We need a label carrier for the side of a laser instrument, to hold the type, the serial number and the laser warning. It has to stay readable after years of wiping with alcohol.

The side is flat, 137 mm long between its rounded corners and 49 mm high, in anodised aluminium. Measured from the label's centre, four M2 threads are at (±22, ±15) mm, in a wall only 4 mm thick with optics behind it. The screws are M2 x 4 cap screws with 3.8 mm heads, and their ends must not come through the wall. There is no load. 150 a year, each with its own number.

A flat plate with four holes is a laser job: no tooling, and every plate can differ in its text. I cut it from 5052-H32 sheet, tumble the edges and anodise it, which gives a surface that stands alcohol. The text comes last: a short-pulse fibre laser marks it black in the anodised layer, so there is no ink to wipe off.

The sheet is 0.8 mm thick. An M2 x 4 screw then reaches 3.2 mm into the 4 mm wall and stops short of the optics.

The outline is 52 x 37 mm with 1 mm corners. That leaves at least 1.6 mm of plate outside each screw head, and the space between the screws is free for text. The holes are 2.4 mm, so the plate can shift a little to meet all four threads.

CAD program (OpenSCAD, mm):

```openscad
// Type plate.

$fn = 96;

CLEAR_2 = 2.4;
TYPE_L = 52;
TYPE_H = 37;
TYPE_T = 0.8;
TYPE_R = 1;
TYPE_HOLES = [44, 30];

eps = 0.01;

function grid(length, width) =
    [for (p = [[-1, -1], [1, -1], [1, 1], [-1, 1]]) [p[0] * length / 2, p[1] * width / 2]];

module plate() {
    difference() {
        linear_extrude(TYPE_T)
            offset(r = TYPE_R)
                square([TYPE_L - 2 * TYPE_R, TYPE_H - 2 * TYPE_R], center = true);
        for (p = grid(TYPE_HOLES[0], TYPE_HOLES[1]))
            translate([p[0], p[1], -eps])
                cylinder(h = TYPE_T + 2 * eps, d = CLEAR_2);
    }
}

plate();
```
